Dirty air passes from a fixed duct into a lift-out dust bin, and the joint between them must not leak. Datum: the middle of the duct's flat end face, z up.

The face measures 48.8 x 14.8 with corners of 5.4. Its opening is 42 x 8 with corners of 2, and the bin's underside has the same opening. With the bin in place, that underside is at z 2. Around the duct is a clearance hole, 50 x 16.

Magnets hold the bin down, and this joint may push back with 5 N at most. The pressure difference is 1 kPa. The bin is lifted out after most runs, and height scatters by a few tenths. 100,000 a year.

With only 5 N to spend, the seal must be very soft. Extra-soft closed-cell sponge gives about 14 kPa when squeezed by a third. The ring has about 320 mm² of face, so at that squeeze it pushes back with 4.5 N. At the nominal gap it is squeezed by only a fifth, and pushes back with about 2.7 N. That pressure, about 8 kPa, is still 8 times the 1 kPa it seals, and closed cells let no air through.

The sheet is 2.5 thick in a gap of 2. The 0.5 mm of squeeze takes up the scatter in height, which a thin, hard gasket couldn't do.

A sheet 3 thick would break the 5 N limit where the gap is tight: at 1.7 it would be squeezed by 1.3 and push back with at least 5.8 N, 0.8 N too much. At that gap the 2.5 sheet is squeezed by 0.8, just under a third, and pushes back with 4.3 N; at 2.3 it still presses with about 3 kPa, three times what it seals.

The ring is 3 wide, 48 x 14 outside with corners of 5. It is glued to the duct's face, so it doesn't come away with the bin. It stays 0.4 inside the edge of the duct's face and 1 clear of the hole around it, so it can't be pinched as the bin goes in. The inside matches the 42 x 8 opening, so no ledge catches fluff. It is a flat shape and is cut with a steel-rule die.

The model, in CadQuery:

```python
"""Duct gasket."""

import cadquery as cq

THROAT_W = 42
THROAT_D = 8
GASKET_T = 2.5
GASKET_W = 3


def plate(w, h, r):
    return cq.Workplane("XY").rect(w, h).extrude(GASKET_T).edges("|Z").fillet(r)


def make_duct_gasket():
    throat = plate(THROAT_W, THROAT_D, 2)
    return plate(THROAT_W + 2 * GASKET_W, THROAT_D + 2 * GASKET_W, 2 + GASKET_W).cut(throat)


result = make_duct_gasket()
```
